We need the front plate of a rack power supply, 4,000 a year, for indoor use. It lets out 22 l/s of fan air at up to 55 °C and keeps a 12 mm finger off the blades.

Outline 100 x 216 mm. Places are (x, height) from the middle of the lower edge:
- Flat steel panel against the back.
- 92 mm fan behind that panel, centre (0, 119); four M4 countersunk screws, 82.5 apart in a square.
- Handle, M5 from behind at (0, 66.5) and (0, 171.5). Pull 320 N. The grip's back is 34 in front; fingers need 25 of that.
- Inlets at (±25.4, 43.7), bodies 25 x 33 high, M3 screws 21 above and below.
- Five 5 mm lamps at height 189, from x = −42.5, 9 apart.
- Pressed bezel, 20 mm spigot, (25.5, 183).
- Captive screws at (±38.5, 7) and (±38.5, 209): 10 mm heads, pressed ferrules 6.4 across and 2 long.
- Key pins, M3 countersunk: (−25.5, 209), (0, 7).

With this many openings and 4,000 plates a year, a die casting in aluminium A380 pays: it forms the grille and cut-outs in one shot. Round holes are drilled and the press seats cut to size. Paint covers the front.

The plate is 3 mm thick, with drafted sides and a rounded front edge. The grille is an octagon raised by 4 mm with a 2 mm wall. That gives the air room to spread between fan and holes, and still leaves 30 mm under the grip. Its 120 square holes are 6.4 mm at the front and narrow by 2° a side, so they leave the die and stop a finger.

The ferrules need 2 mm of metal, so their seats are sunk by 1 mm. The seats are 17 mm wide and run out over the plate's edge, clear of the 10 mm heads.

Straight walls in the inlet cut-outs and these sunk seats would drag in the die. So they get 2° a side too, widening to the front: the cut-outs grow from 25.4 x 33.4 mm at the back to 25.6 x 33.6 mm at the front.

The part in FreeCAD (millimetres):

```python
"""Faceplate. Die cast; the seats of bezel and ferrules are cast small and then cut to size."""

import FreeCAD as App
import Part
from FreeCAD import Vector
import math

FACE_W, FACE_H, FACE_T = 100, 216, 3
FAN_Z, FAN_PITCH = 119, 82.5  # 92 mm fan seat
VENT, VENT_PITCH, VENT_ROWS = 6.3, 7.8, 12
DOME_FOOT, DOME_TOP, DOME_FLAT, DOME_H, DOME_WALL = 46.5, 39, 23.4, 4, 2
SEAT_W, SEAT_DEPTH, FERRULE_D = 17, 1, 6.4
CAPTIVE_X = 38.5
CAPTIVE_EDGE = 7
CAPTIVES = [(x, z) for z in (FACE_H - CAPTIVE_EDGE, CAPTIVE_EDGE) for x in (-CAPTIVE_X, CAPTIVE_X)]
KEY_PINS = [(-25.5, FACE_H - CAPTIVE_EDGE), (0, CAPTIVE_EDGE)]
FAN_SCREWS = [(i * FAN_PITCH / 2, FAN_Z + j * FAN_PITCH / 2) for i in (-1, 1) for j in (-1, 1)]
LAMP_Z, LAMP_PITCH = 189, 9
LAMPS = [(-42.5 + i * LAMP_PITCH, LAMP_Z) for i in range(5)]
HANDLE_L = 115
HANDLE_LEG = 10
HANDLE_PITCH = HANDLE_L - HANDLE_LEG
HANDLE_SCREWS = [(0, FAN_Z + j * HANDLE_PITCH / 2) for j in (-1, 1)]
KNOB_X = 25.5
KNOB_Z = 183
BEZEL_SEAT = 20
INLET_X = 25.4
INLET_Z = 43.7
INLET_PITCH = 42
INLET_CUT = (25.4, 33.4)  # at the back
INLETS = [(-INLET_X, INLET_Z), (INLET_X, INLET_Z)]
INLET_SCREWS = [(x, z + j * INLET_PITCH / 2) for x, z in INLETS for j in (-1, 1)]
CLEAR_M3 = 3.4

BACKWARD = Vector(0, 1, 0)


def octagon(half):
    return [(i * a, j * b) for i, j, turn in ((1, 1, 1), (-1, 1, -1), (-1, -1, 1), (1, -1, -1)) for a, b in ((half, DOME_FLAT), (DOME_FLAT, half))[::turn]]


def dome(foot, y_foot, top, y_top):
    sections = []
    for half, y in ((foot, y_foot), (top, y_top)):
        points = [Vector(x, y, FAN_Z + z) for x, z in octagon(half)]
        sections.append(Part.makePolygon(points + points[:1]))
    return Part.makeLoft(sections, True, True)


def dome_hollow():
    return dome(DOME_FOOT - 1, FACE_T, DOME_TOP - 0.5, DOME_WALL - DOME_H)


def rounded_rect(x, y, z, w, h, r):
    """Wire at depth y, centred on x and z."""
    a, b = w / 2 - r, h / 2 - r
    arcs = []
    for i, (cx, cz) in enumerate(((a, b), (-a, b), (-a, -b), (a, -b))):
        turns = [math.radians(90 * i + t) for t in (0, 45, 90)]
        arcs.append([Vector(x + cx + r * math.cos(t), y, z + cz + r * math.sin(t)) for t in turns])
    edges = []
    for arc, following in zip(arcs, arcs[1:] + arcs[:1]):
        edges.append(Part.Arc(*arc).toShape())
        edges.append(Part.LineSegment(arc[2], following[0]).toShape())
    return Part.Wire(edges)


def slot(x, y, z, length, w):
    """Upright wire at depth y, centred on x and z."""
    r, b = w / 2, (length - w) / 2
    right_top, left_top = Vector(x + r, y, z + b), Vector(x - r, y, z + b)
    right_low, left_low = Vector(x + r, y, z - b), Vector(x - r, y, z - b)
    return Part.Wire([
        Part.Arc(right_top, Vector(x, y, z + b + r), left_top).toShape(),
        Part.LineSegment(left_top, left_low).toShape(),
        Part.Arc(left_low, Vector(x, y, z - b - r), right_low).toShape(),
        Part.LineSegment(right_low, right_top).toShape(),
    ])


def holes(spots, d):
    return [Part.makeCylinder(d / 2, FACE_T, Vector(x, 0, z), BACKWARD) for x, z in spots]


def countersinks(spots, d):
    """90 degree cones, d wide at the front."""
    return [Part.makeCone(d / 2, 0, d / 2, Vector(x, 0, z), BACKWARD) for x, z in spots]


seat = BEZEL_SEAT
ferrule = FERRULE_D

steps = [(i - (VENT_ROWS - 1) / 2) for i in range(VENT_ROWS)]
vents = [(i * VENT_PITCH, FAN_Z + j * VENT_PITCH) for i in steps for j in steps if abs(i) + abs(j) <= 8]

inset = FACE_T * math.tan(math.radians(3))
plate = Part.makeLoft([
    rounded_rect(0, FACE_T, FACE_H / 2, FACE_W, FACE_H, 1.5),
    rounded_rect(0, 0, FACE_H / 2, FACE_W - 2 * inset, FACE_H - 2 * inset, 1.5 - inset),
], True, True)
plate = plate.makeFillet(0.5, [e for e in plate.Edges if e.CenterOfMass.y < 0.01])
plate = plate.fuse(dome(DOME_FOOT, 0, DOME_TOP, -DOME_H)).removeSplitter().cut(dome_hollow())

# The ferrules' seats and the inlet cut-outs widen to the front by 2 degrees a side, to leave the die
draft = math.tan(math.radians(2))

inset = SEAT_DEPTH * draft
seats = []
for x, z in CAPTIVES:
    middle = z + math.copysign(5, z - FAN_Z)
    seats.append(Part.makeLoft([
        slot(x, 0, middle, 10 + SEAT_W, SEAT_W),
        slot(x, SEAT_DEPTH, middle, 10 + SEAT_W - 2 * inset, SEAT_W - 2 * inset),
    ], True, True))
plate = plate.cut(seats)

inset = FACE_T * draft
inlet_w, inlet_h = [side + 0.21 for side in INLET_CUT]
plate = plate.cut([
    Part.makeLoft([
        rounded_rect(x, 0, z, inlet_w, inlet_h, 2),
        rounded_rect(x, FACE_T, z, inlet_w - 2 * inset, inlet_h - 2 * inset, 2 - inset),
    ], True, True)
    for x, z in INLETS
])
for spots, d in ((CAPTIVES, ferrule), (LAMPS, 5.3), (HANDLE_SCREWS, 5.5), (INLET_SCREWS, CLEAR_M3), ([(KNOB_X, KNOB_Z)], seat)):
    plate = plate.cut(holes(spots, d))

for spots, d, head in ((FAN_SCREWS, 4.5, 7.7), (KEY_PINS, CLEAR_M3, 5.8)):
    plate = plate.cut(holes(spots, d)).cut(countersinks(spots, head))

front = (VENT + 0.1) / 2
back = front - (DOME_H + FACE_T) * draft
vent = Part.makeWedge(-front, -DOME_H, -front, -back, -back, front, FACE_T, front, back, back)
plate = plate.cut([vent.translated(Vector(x, 0, z)) for x, z in vents])

result = plate.removeSplitter()
Part.show(result)
```
